Inside the heated lid of a thermal cycler, one part takes all the forces. Coordinates: x from the mid-plane, y forward from the rear edge, z above the bench.

- Hinge: 5 mm pins at y 14, z 144, from a post reaching x ±27.7; the lid swings 91°.
- Toggle link, as wide as the post: a 5 x 65 mm pin at y 37, z 174.5.
- Lever cover, above the roof: two screws with 5.5 mm heads at x ±10, y 48.5, put in and driven from below through the roof.
- Height screw at x 0, y 94: 7.9 mm journal, 16 x 1 mm thrust washer from z 164 to 165, wheel hub above z 172.4.
- Its carrier: 4 mm guide screws slide at x ±30, y 94. Four 7 mm screw heads rise at x ±19, y 68 and 120.
- Platen at 110 °C, 73 x 84 mm, hanging inside; its 25.4 mm flat cable enters from the rear.
- Cover: inner faces x ±43, y 28 to 147.5; screws from below at x ±26, y 111.
- Foam gasket under the rim, z 127.

The screw pushes up with 112 N, so the link pin takes 112 x 80/16.8 = 533 N, for hours. Build rate: 1,500 a year.

Hours of load beside a 110 °C platen would make an ordinary housing plastic creep. This part is therefore injection moulded in PPS-GF40, as an open box with 2.5 mm walls.

Two ears carry the pins outside the post and link. Draft thins them to about 3.5 mm at the link pin, where the pressure is 533/2/(5 x 3.5) = 15 MPa. Round eyes, 13 mm across, surround the pins. The bores are finished after moulding to 5.03 mm, so that the lid turns freely on 5 mm pins.

The height screw turns in an 8.1 mm bore, 7 mm long, in a boss on the roof. A 17 mm recess below holds the thrust washer. Ribs 5.5 mm high run from the boss across the roof, because the screw's push bends it there.

Holes of 4.6 mm guide the carrier's screws, and 8.5 mm holes let the rising heads through. A window in the sloping rear, 29 mm wide, passes the cable.

The model, in FreeCAD:

```python
"""Lid frame."""

import math

import FreeCAD as App
import Part
from FreeCAD import Vector

THIN = 2.5
CORE_Y = 94
LID_PIN = (14, 144)
LINK_PIN = (37, 174.5)
PIN_FREE = 5.03
BARREL_R = 6.5
EAR_X = 28
EAR_T = 4.4
COVER_SCREWS = [(-10, 48.5), (10, 48.5)]
LID_X, LID_Y, LID_Z, ROOF_Z = 45.5, (25.5, 150), 127, 166
SHELL_SCREWS = [(-26, 111), (26, 111)]
HUB_Z = 172
SPRINGS, GUIDES = [(x, y) for y in (-26, 26) for x in (-19, 19)], [(-30, 0), (30, 0)]  # from the height screw's axis
COLLAR_SINK = 1.5


def rectangle(half_x, ys, z, r=0, x=0):
    """A level rectangle at height z, with corners of radius r."""
    x0, x1 = x - half_x, x + half_x
    y0, y1 = ys
    if not r:
        corners = [(x0, y0), (x1, y0), (x1, y1), (x0, y1), (x0, y0)]
        return Part.makePolygon([Vector(px, py, z) for px, py in corners])
    centres = [(x1 - r, y1 - r), (x0 + r, y1 - r), (x0 + r, y0 + r), (x1 - r, y0 + r)]
    arcs = [
        Part.makeCircle(r, Vector(cx, cy, z), Vector(0, 0, 1), 90 * i, 90 * i + 90)
        for i, (cx, cy) in enumerate(centres)
    ]
    edges = []
    for arc, following in zip(arcs, arcs[1:] + arcs[:1]):
        edges += [arc, Part.makeLine(arc.Vertexes[-1].Point, following.Vertexes[0].Point)]
    return Part.Wire(edges)


def slab(half_x, ys, z0, z1, r=0, taper=0, x=0):
    """A block drawn from z0 to z1; it narrows on the way by the taper."""
    d = (z1 - z0) * math.tan(math.radians(taper))
    bottom = rectangle(half_x, ys, z0, r, x)
    top = rectangle(half_x - d, (ys[0] + d, ys[1] - d), z1, r - d if r else 0, x)
    return Part.makeLoft([bottom, top], True, True)


def posts(places, d, z0, z1, taper=0):
    r, height = d / 2, z1 - z0
    if not taper:
        return [Part.makeCylinder(r, height, Vector(x, y, z0)) for x, y in places]
    r_end = r - height * math.tan(math.radians(taper))
    return [Part.makeCone(r, r_end, height, Vector(x, y, z0)) for x, y in places]


def across(profile, half_x=120):
    """A side profile (a wire in y and z) drawn across the product."""
    face = Part.Face(profile)
    face.translate(Vector(-half_x, 0, 0))
    return face.extrude(Vector(2 * half_x, 0, 0))


def outline(points):
    return Part.makePolygon([Vector(0, y, z) for y, z in points + points[:1]])


def lid_frame_body(inset):
    k = inset * math.tan(math.radians(22.5))
    body = slab(LID_X - THIN - 0.3 - inset, (LID_Y[0] + THIN + 0.3 + inset, LID_Y[1] - THIN - 0.8 - inset), LID_Z, ROOF_Z - inset, 3.5 - inset, 1)
    return body.common(across(outline([(20 + inset, 100), (20 + inset, 125 - k), (40 + inset, 145 - k), (40.5 + inset, ROOF_Z - inset), (126 - k, ROOF_Z - inset), (156 - k, 148 - inset), (156, 100)])))


def plates(x, t):
    """An upright plate on each side of the hinge, x from the middle."""
    return [slab(t / 2, (-10, 70), LID_Z - 1, 190, taper=0.5, x=side * (x + t / 2)) for side in (-1, 1)]


def cable_window():  # for the flat cable
    return slab(14.5, (32.5, 45), 130, 149, 1, 1)


def ear_profile():
    """The two barrels and the ear's foot, with a tight band around them."""
    foot, back = (31, 131), (58, ROOF_Z - 1)

    def on_barrel(pin, angle):
        return Vector(0, pin[0] + BARREL_R * math.cos(angle), pin[1] + BARREL_R * math.sin(angle))

    def tangent(pin, point, side):
        dy, dz = point[0] - pin[0], point[1] - pin[1]
        return math.atan2(dz, dy) + side * math.acos(BARREL_R / math.hypot(dy, dz))

    front = math.atan2(LINK_PIN[1] - LID_PIN[1], LINK_PIN[0] - LID_PIN[0]) + math.pi / 2
    low = tangent(LID_PIN, foot, -1) + 2 * math.pi
    high = tangent(LINK_PIN, back, 1)
    lid = [on_barrel(LID_PIN, a) for a in (low, (low + front) / 2, front)]
    link = [on_barrel(LINK_PIN, a) for a in (front, (front + high) / 2, high)]
    foot, back = Vector(0, *foot), Vector(0, *back)
    return Part.Wire([
        Part.makeLine(foot, lid[0]),
        Part.Arc(*lid).toShape(),
        Part.makeLine(lid[2], link[0]),
        Part.Arc(*link).toShape(),
        Part.makeLine(link[2], back),
        Part.makeLine(back, foot),
    ])


def lid_frame_moulding():
    middle, guides = [(0, CORE_Y)], [(x, CORE_Y + y) for x, y in GUIDES]
    ear = across(ear_profile())
    ears = [plate.common(ear) for plate in plates(EAR_X, EAR_T)]
    frame = lid_frame_body(0).fuse(ears).removeSplitter()
    frame = frame.cut(lid_frame_body(THIN))
    frame = frame.fuse(
        [
            slab(25.5, (CORE_Y - 1, CORE_Y + 1), ROOF_Z, HUB_Z - 0.5, taper=1),  # ribs and bosses on the roof
            slab(1, (56, CORE_Y + 10), ROOF_Z, HUB_Z - 0.5, taper=1),
        ]
        + posts(middle, 13.5, ROOF_Z, HUB_Z, 1)
        + posts(middle, 22, ROOF_Z, ROOF_Z + COLLAR_SINK, 1)
    ).removeSplitter()
    frame = frame.cut(posts(middle, 17, ROOF_Z - THIN, ROOF_Z - THIN + COLLAR_SINK, 1))
    frame = frame.cut(posts(middle, 8.1, ROOF_Z - THIN, HUB_Z, -0.5))
    frame = frame.cut(posts([(x, CORE_Y + y) for x, y in SPRINGS], 8.5, ROOF_Z - THIN, ROOF_Z))  # for the platen screws' heads
    frame = frame.cut(posts(guides, 4.6, ROOF_Z - THIN, ROOF_Z))
    frame = frame.cut(posts(SHELL_SCREWS, 3.3, ROOF_Z - THIN, ROOF_Z))
    frame = frame.cut(posts(COVER_SCREWS, 7, ROOF_Z - THIN, ROOF_Z))  # for the screwdriver
    return frame.cut(cable_window())


frame = lid_frame_moulding()
for y, z in (LID_PIN, LINK_PIN):
    frame = frame.cut(Part.makeCylinder(PIN_FREE / 2, 2 * (EAR_X + EAR_T), Vector(-EAR_X - EAR_T, y, z), Vector(1, 0, 0)))

result = frame.removeSplitter()
Part.show(result)
```
